A NEMA 23 stepper stands on top of a vertical screw slide, and this part carries it. The motor has a 38.1 mm pilot, 1.6 mm high, and four screw holes on a 47.14 mm square. Below is a housing 57 mm square with a 44 mm bore, concentric with the screw. Four M4 bolts at ±23.5 and ±12 mm from the axis come from above and tie this part and the housing to the block beneath.

The motor weighs about 1.2 kg, with the brake that holds the slide's load, and turns with up to 1.2 N m. It must come off with its 25 mm coupling attached, without loosening the housing. Sixty are needed a year, for indoor use.

Two bolt patterns meet here, so the plate is an adapter: the tie bolts end in it, and the motor has threads of its own. The motor can then be removed while the housing stays clamped. Its brake goes with it, and the ball screw can run back under the load, so the slide is lowered to its bottom stop or propped before the coupling is loosened from the screw.

I mill it from 20 mm 6061 plate, to 57 mm square and 14 thick, or 16 with the spigot. The M4 motor threads are 8.5 mm deep, and their drill points still end inside the plate. The tie bolts' heads sink 6 mm, 2 mm below the face, so the motor sits flat over them. The price is a wall of only 1.25 mm beside each counterbore, which carries nothing.

Alignment comes from two round fits on one axis. A 43.9 mm spigot, 2 mm high, enters the housing, and a 38.15 mm bore takes the motor's pilot. The bore runs right through, so the 25 mm coupling passes. At 33 mm radius the motor's torque puts only 1,200/33/4 = 9 N on each screw.

CAD program (FreeCAD, mm):

```python
"""Motor plate."""

import FreeCAD as App
import Part
from FreeCAD import Vector
from math import radians, tan

PITCH = {2: 0.4, 2.5: 0.45, 3: 0.5, 4: 0.7, 5: 0.8, 6: 1, 8: 1.25}
CLEARANCE = {2: 2.2, 2.5: 2.7, 3: 3.4, 4: 4.5, 5: 5.5, 6: 6.6, 8: 9}
CAP_HEAD = {2: (3.8, 1.5), 2.5: (4.5, 2), 3: (5.5, 2.5), 4: (7, 3), 5: (8.5, 4), 8: (13, 6)}  # ISO 4762: head, key
LEAD_IN = 0.3
CENTRE = [(0, 0)]


def grid(first, second):
    return [(a, b) for a in first for b in second]


def square(a, b):
    return grid((-a, a), (-b, b))


MOTOR_W = 57
MOTOR_PILOT, MOTOR_HOLES = 38.1, square(47.14 / 2, 47.14 / 2)  # NEMA 23 face
MOTOR_PLATE_T = 14
HOUSING_BORE = 44
PILOT_H = 2
TIE_BOLTS, TIE_SINK = square(23.5, 12), 6


def top(z, points=CENTRE):
    return [Vector(x, y, z) for x, y in points]


def span(width, middle=0):
    return middle - width / 2, middle + width / 2


def block(x, y, z, radius):
    """A box between limits, with the edges along z rounded."""
    box = Part.makeBox(x[1] - x[0], y[1] - y[0], z[1] - z[0], Vector(x[0], y[0], z[0]))
    middle = (z[0] + z[1]) / 2
    return box.makeFillet(radius, [e for e in box.Edges if abs(e.CenterOfMass.z - middle) < 1e-4])


def hole(shape, places, d, depth):
    for place in places:
        shape = shape.cut(Part.makeCylinder(d / 2, depth, place - Vector(0, 0, depth)))
    return shape


def drilled(shape, places, d, depth):
    """A blind hole that ends in the drill's point."""
    shape = hole(shape, places, d, depth)
    point = d / 2 / tan(radians(59))
    for place in places:
        shape = shape.cut(Part.makeCone(0, d / 2, point, place - Vector(0, 0, depth + point)))
    return shape


def seat(shape, places, d, depth, lead_in=LEAD_IN):
    """A bore with a chamfered mouth."""
    shape = hole(shape, places, d, depth)
    for place in places:
        shape = shape.cut(Part.makeCone(d / 2, d / 2 + lead_in, lead_in, place - Vector(0, 0, lead_in)))
    return shape


def tapped(shape, places, m, depth):
    """A blind thread, drilled three pitches deeper."""
    shape = drilled(shape, places, round(m - PITCH[m] + 0.01, 1), depth + 3 * PITCH[m])
    return hole(shape, places, m, depth)


def counterbored(shape, places, m, depth, sink):
    shape = hole(shape, places, CLEARANCE[m], depth)
    return hole(shape, places, CAP_HEAD[m][0] + (0.5 if m < 5 else 1), sink)


part = block(span(MOTOR_W), span(MOTOR_W), (0, MOTOR_PLATE_T), 2)
boss = Part.makeCylinder((HOUSING_BORE - 0.1) / 2, PILOT_H, Vector(0, 0, -PILOT_H))
boss = boss.makeChamfer(LEAD_IN, [e for e in boss.Edges if abs(e.CenterOfMass.z + PILOT_H) < 1e-4])
part = part.fuse(boss).removeSplitter()
part = seat(part, top(MOTOR_PLATE_T), MOTOR_PILOT + 0.05, MOTOR_PLATE_T + PILOT_H)
part = counterbored(part, top(MOTOR_PLATE_T, TIE_BOLTS), 4, MOTOR_PLATE_T, TIE_SINK)
part = tapped(part, top(MOTOR_PLATE_T, MOTOR_HOLES), 4, 8.5)

result = part.removeSplitter()
Part.show(result)
```
